- Passes the pull of a lock nut to a thrust bearing on a worm shaft, and gives the shaft's oil seal its running surface. It turns with the shaft.
- Distances run outward from the bearing's rear face.
- Bearing washer: 15 mm bore, 27.8 mm outside; its balls run on a 21.5 mm circle.
- Shaft: 14.96 mm, with an O-ring in a groove at 44 to 46 mm.
- Rotary seal for a 20 mm shaft, at 28.5 to 35.5 mm, pushed on from the nut's end.
- A fixed lever with a 21 mm hole surrounds it from 37 to 51 mm.
- Lock nut: 22 mm outside, face at 54 mm.
- The bearing chamber is 29 mm in diameter.
- Worm thrust: 1.5 kN, besides the nut's preload.
- Oil inside, coolant and chips outside.
- 400 a year.

One turned sleeve of C45, hardened and ground under the seal, does both jobs. It is 54 mm long, which sets the nut 3 mm clear of the lever.

The body is 20 mm in diameter for the seal lip, and passes the lever's hole with 0.5 mm all round. The 15 mm bore has 0.04 mm of play on the shaft, so the sleeve slides on, and the O-ring closes that gap to oil.

At the nut's end a smooth cone leads the seal on. It narrows from 20 to 18 mm, at 20° to the axis and 2.7 mm long. A plain 0.5 mm chamfer would meet the lip with a 19 mm edge, where a 20 mm seal needs 18 mm, and could cut it.

Turning alone would leave a poor track for the lip, as its spiral marks pump oil out and grit wears soft steel. From 28 to 36 mm the body is therefore induction-hardened to at least 55 HRC and plunge-ground to Ra 0.2 to 0.8 µm. The hard layer goes no deeper than 1 mm into the 2.5 mm wall. Hardening can distort the bore, which stays soft and is reamed afterwards; the track is then ground on a mandrel in it.

At the bearing end a head 24 mm in diameter and 4 mm long spreads the force. After its chamfer it supports the washer out to 23 mm, beyond the 21.5 mm ball circle. The plain 20 mm body would stop inside that circle, and the balls would bend the washer. The head stays 2.5 mm clear of the chamber wall.

The smallest contact is at the nut, a ring from 16 to 18 mm between the bore's chamfer and the seal's cone. Worm thrust puts 1,500 N / 53 mm² = 28 MPa on it, which leaves ample strength for preload.

CAD program (build123d, mm):

```python
"""Worm spacer. The bearing's rear face is at z = -75, and the brief's distances run from there toward -z."""

from build123d import *

def steps(z, *lengths, edge=0.5, bore=False):
    """A turned outline (diameter, z) from lengths (diameter, up to z, [chamfer]); free corners are chamfered."""
    way, points = -1 if bore else 1, []
    sizes = [None, *(length[0] for length in lengths), None]
    for before, (d, end, *own), after in zip(sizes, lengths, sizes[2:]):
        most = own[0] if own else edge
        a, b = (most if other is None else max(min(most, way * (d - other) / 2), 0) for other in (before, after))
        points += [(d - 2 * way * a, z), (d, z + a), (d, end - b), (d - 2 * way * b, end)]
        z = end
    return list(dict.fromkeys((round(d, 4), round(z, 4)) for d, z in points))


BACK = -112
LEVER_T = 14
THRUST_WALL = (-66, -44)
THRUST_BORE = 15  # bore of the shaft washer
THRUST_H = 9  # height
WORM_TAIL = THRUST_BORE
WORM_SEAL = (20, 30, 7)  # its track, from z = -111 to -103, is induction-hardened and plunge-ground
SEAL_CONE = (18, 2.7)  # end diameter and length of the cone that leads the seal's lip on
NUT_FACE = BACK - LEVER_T - 3
WORM_SPACER = [(SEAL_CONE[0], NUT_FACE), *steps(NUT_FACE + SEAL_CONE[1], (WORM_SEAL[0], THRUST_WALL[0] - THRUST_H - 4, 0), (24, THRUST_WALL[0] - THRUST_H))]
WORM_SPACER_BORE = steps(NUT_FACE, (WORM_TAIL, WORM_SPACER[-1][1]), bore=True)


def turned(outside, inside=None, mode=Mode.ADD):
    """Revolves outlines (diameter, z, [radius of the arc that leads there]) about z."""
    inside = inside or [(0, outside[0][1]), (0, outside[-1][1])]
    points = [*outside, *inside[::-1], outside[0]]
    with BuildSketch(Plane.XZ, mode=Mode.PRIVATE) as section:
        with BuildLine():
            for (d0, z0, *_), (d1, z1, *arc) in zip(points, points[1:]):
                if (d0, z0) != (d1, z1):
                    (RadiusArc if arc else Line)((d0 / 2, z0), (d1 / 2, z1), *arc)
        make_face()
    revolve(section.sketch.faces(), Axis.Z, mode=mode)


outside = WORM_SPACER
inside = WORM_SPACER_BORE

with BuildPart() as piece:
    turned(outside, inside)

result = piece.part
```
